We need the top of the electrical cover on an eight-station pneumatic valve terminal. It keeps out water jets and oil mist (IP65) and shows the lamps to the front and upward. x runs from mid-length, y from panel to front, z up from the frame's rim.

- Frame: x ±76, y 0.2 to 89.2. Its foam ring, 133.5x84.3 outside and 1.75 wide, centred at y 44, is pressed level with the rim.
- M4x30 screws, heads 7x3.1, 0.4 N m, at x ±70.7, y 6 and 82. Threads start at z -12.6, 11.5 deep; spacing varies ±0.4 in x.
- Cable plug at x 0, y 28: flange at z 7.6, shell 39.6x9.2 up to z 13.6, M3 posts at x ±23.52. Its 1.5 mm gasket squeezes to 1.
- Sixteen light guides, 6x1.1, upright, every 14 mm from x -49 to 49, at y 81.1 and 83.7.

-5 to 50 °C; 20,000 a year.

Windows, plug opening and screw seats all face upward, so one moulding forms them without slides. PA6-GF30 withstands oil, and its glass stiffens the rim between screws 141 mm apart.

- *Lamps:* the front slopes at 32° to the rim, so the guides' ends show both forward and upward. The windows are 6.2 x 1.3 mm, which leaves 0.1 mm round each guide for glue.
- *Plug:* two bosses under the roof, 1 mm high, stop on the flange and so set its gasket's squeeze. A well 0.9 mm deep leaves 3.7 mm of shell standing for the cable's connector.
- *Screws:* the corners are cut down to 7.2 mm, against 10.8 mm for the lid. The heads end 0.5 mm below the top, and 30 - 7.2 - 12.6 = 10.2 mm of screw enters the thread. Slots 5.5 x 4.5 mm take up the varying spacing, and the cut-downs are 9.5 mm long in x so that the heads can follow it. At 9 mm the heads would stand only 0.14 mm from the inner walls, and one end may have to take the whole 0.4 mm, so a head could foul its wall by 0.26 mm. The extra 0.5 mm leaves the heads 0.24 mm clear even then, and 1.4 mm of wall beside the hollow.
- *Walls:* roof and slope are about 2.2 mm thick, except at the well. The rim is flat over the foam.

The part in CadQuery (millimetres):

```python
"""Lid."""

from math import cos, radians, sin, tan
import cadquery as cq

STATIONS, PITCH = 8, 14
PLATE = 20
CROWN = 1.2
EDGE_R = 0.8
DEPTH = 88  # from the panel to the flat ends of the lid's front
STACK = STATIONS * PITCH
LENGTH = STACK + 2 * PLATE
STATION_Y = [(n + 0.5) * PITCH - STACK / 2 for n in range(STATIONS)]
M3_CLEAR = 3.2
M4_CLEAR = 4.5
BODY_BACK = 0.2
LID_H = 10.8
LID_SEAT = 7.2
LID_NOTCH = (9.5, 10.5)  # along x, the screws' heads need room to follow the varying spacing
LID_SCREW_Y = 70.7
LID_SCREW_IN = 6
LID_SCREWS = [(side * LID_SCREW_Y, z) for side in (-1, 1) for z in (LID_SCREW_IN, DEPTH - LID_SCREW_IN)]
LID_FLOAT = 5.5
TRAY = (-65, 65, 3.6, DEPTH - 3.6)
END_POCKETS, LID_POCKETS = ([(way * LID_SCREW_Y - 2.6, way * LID_SCREW_Y + 2.6, end, DEPTH - end) for way in (-1, 1)] for end in (10.2, 12.5))
LID_CORNERS = [(x - 3.6, x + 3.6, DEPTH - 14, TRAY[3] + 0.4) for x in (-61.6, 61.6)]
LID_WALL, SLOPE_FROM, SLOPE = 2.2, 3.7, 58
STRIP, STRIP_PROUD = (-12.4, -2), 0.2  # along the slope from its lower edge, negative upward
WINDOW_Z, WINDOW = (DEPTH - 4.3, DEPTH - 6.9), (6.2, 1.3)
DSUB_Z = 28
DSUB_POSTS = 47.04
DSUB_SHELL = (39.8, 9.2)
DSUB_BODY = (-26.5, 26.5, -6.25, 6.25)
POSTS = [(way * DSUB_POSTS / 2, DSUB_Z) for way in (-1, 1)]
POST_BOSS = 4.8
DSUB_ROOM = 1
DSUB_PLAY = 0.3
DSUB_WELL = 0.9


def rectangles(spans, radius=1.5):
    sketch = cq.Sketch()
    for x0, x1, y0, y1 in spans:
        sketch = sketch.push([((x0 + x1) / 2, (y0 + y1) / 2)]).rect(x1 - x0, y1 - y0).reset()
    return sketch.vertices().fillet(radius)


def windows(places, size, radius):
    return cq.Sketch().push(places).rect(*size).reset().vertices().fillet(radius)


def grown(span, by):
    return span[0] - by, span[1] + by, span[2] - by, span[3] + by


def drafted(sketch, start, end, angle=1):
    """Prisms between two levels that narrow toward the second by the draft angle."""
    return cq.Workplane("XY", origin=(0, 0, start)).placeSketch(sketch).extrude(end - start, taper=angle)


def cones(places, d, start, end, angle=1):
    """Round prisms between two levels that narrow toward the second by the draft angle."""
    height = abs(end - start)
    way = 1 if end > start else -1
    cone = cq.Solid.makeCone(d / 2, d / 2 - height * tan(radians(angle)), height, cq.Vector(0, 0, 0), cq.Vector(0, 0, way))
    return cq.Workplane("XY", origin=(0, 0, start)).pushPoints(places).eachpoint(lambda loc: cone.moved(loc))


def scalloped_body():
    body = drafted(rectangles([(-LENGTH / 2, LENGTH / 2, BODY_BACK, DEPTH)], EDGE_R), 0, LID_H)
    # clear the front between the outer stations, which the crowns fill again
    body = body.cut(cq.Workplane("XY", origin=(0, DEPTH, 0)).rect(STACK - PITCH, PITCH).extrude(LID_H))
    crown_r = (CROWN**2 + (PITCH / 2) ** 2) / (2 * CROWN)
    for y in STATION_Y:
        body = body.union(cones([(y, DEPTH + CROWN - crown_r)], 2 * crown_r, 0, LID_H))
    return body


def slope(inward=0):
    """The plane of the lid's sloping front, which carries the lamp windows."""
    out_y, out_z = cos(radians(SLOPE)), sin(radians(SLOPE))
    return cq.Plane(
        origin=(0, DEPTH + CROWN - inward * out_y, SLOPE_FROM - inward * out_z),
        xDir=(1, 0, 0),
        normal=(0, out_y, out_z),
    )


def above_slope(inward=0):
    return cq.Workplane(slope(inward)).rect(400, 400).extrude(200)


def dsub_opening(grow=0):
    half, rise = (DSUB_SHELL[0] + 0.8) / 2, DSUB_SHELL[1] / 2
    narrow = half - DSUB_SHELL[1] / tan(radians(80))
    return (
        cq.Workplane("XY", origin=(0, DSUB_Z, 0))
        .polyline([(-narrow, -rise), (narrow, -rise), (half, rise), (-half, rise)])
        .close()
        .offset2D(grow, "intersection")
        .extrude(LID_H)
        .edges("|Z")
        .fillet(2.6 + grow)
    )


def lid_hollow():
    ceiling = LID_H - LID_WALL
    return (
        drafted(rectangles([grown(TRAY, 0.3)], 3), 0, ceiling)
        .cut(above_slope(LID_WALL))
        .union(drafted(rectangles(LID_POCKETS + LID_CORNERS, 2), 0, ceiling))
        .union(drafted(rectangles(END_POCKETS, 1), 0, LID_SEAT - LID_WALL))
        .union(cones(LID_SCREWS, LID_FLOAT + 0.4, 0, LID_SEAT - LID_WALL))
        .cut(cones(POSTS, POST_BOSS, ceiling, ceiling - DSUB_ROOM))
    )


strip = (
    cq.Workplane(slope())
    .placeSketch(rectangles([(0.5 - STACK / 2, STACK / 2 - 0.5, *STRIP)], 0.5))
    .extrude(STRIP_PROUD, taper=40)
)
bevel = (
    drafted(rectangles([(-STACK / 2, STACK / 2, DEPTH / 2, 2 * DEPTH)]), LID_H, 0)
    .intersect(above_slope())
    .cut(strip)
)
corners = rectangles(
    [
        (x - LID_NOTCH[0], x + LID_NOTCH[0], y - LID_NOTCH[1], y + LID_NOTCH[1])
        for x in (-LENGTH / 2, LENGTH / 2)
        for y in (0, DEPTH)
    ],
    2,
)

lid = scalloped_body().cut(drafted(corners, LID_H, LID_SEAT)).cut(bevel)
lid = (
    lid.faces(">Z")
    .edges()
    .filter(lambda edge: abs(edge.Center().x) > STACK / 2 + 1 or edge.Center().y < 1)
    .fillet(0.6)
)
lid = lid.cut(lid_hollow())
lid = lid.cut(cq.Workplane("XY").pushPoints(LID_SCREWS).slot2D(LID_FLOAT, M4_CLEAR).extrude(LID_SEAT))
lid = lid.cut(
    cq.Workplane("XY")
    .placeSketch(windows([(y, z) for y in STATION_Y for z in WINDOW_Z], WINDOW, 0.2))
    .extrude(LID_H)
)
lid = lid.cut(
    drafted(rectangles([grown(DSUB_BODY, 2)], 2), LID_H, LID_H - DSUB_WELL, 5).translate((0, DSUB_Z, 0))
)
lid = lid.cut(dsub_opening(DSUB_PLAY))
lid = lid.cut(
    cq.Workplane("XY", origin=(0, 0, LID_H))
    .pushPoints(POSTS)
    .circle(M3_CLEAR / 2)
    .extrude(-(LID_WALL + DSUB_ROOM))
)

result = lid
```
